A toy quadcopter's flat battery rattles in its bay unless something presses on it from above. Design that something.

The battery is 20 mm wide and slides in from the tail. Above it is a flat nylon face. Measured from the aircraft's central axis, with y toward the tail, the gap between them is 2.3 mm at y = 0 and grows by 0.07 mm for each millimetre rearward. The free area of the face runs from y = -12 to y = 8.3 and 10.5 mm to each side. An old battery can swell by 0.7 mm, and must still go in and out by hand. Indoor use, 200,000 a year.

The gap is a wedge and it changes as the battery ages, so a rigid spacer would either rattle or jam. Soft foam follows both. I use 3 mm self-adhesive polyurethane strip, cut on a steel-rule die, which is about the cheapest way to make a flat piece.

The pad is 16 x 18 mm, centred 1 mm ahead of the axis, so it ends at y = 8 and stays on the face. At its rear edge the gap is 2.8 mm, so the foam still touches. At its front edge the gap is 1.6 mm and the foam is squeezed by nearly half. With a swollen battery that gap falls to 0.9 mm, which is why the foam has to be soft. The corners are rounded to 1.5 mm, since a sharp corner peels first when the battery rubs past.

The part in CadQuery (millimetres):

```python
"""Cell pad. The origin is the middle of its underside, 1 mm ahead of the aircraft's axis; the top sticks to the nylon face."""

import cadquery as cq

PAD_W = 16
PAD_L = 18
PAD_T = 3
PAD_R = 1.5

result = (
    cq.Workplane("XY")
    .box(PAD_W, PAD_L, PAD_T, centered=(True, True, False))
    .edges("|Z")
    .fillet(PAD_R)
)
```
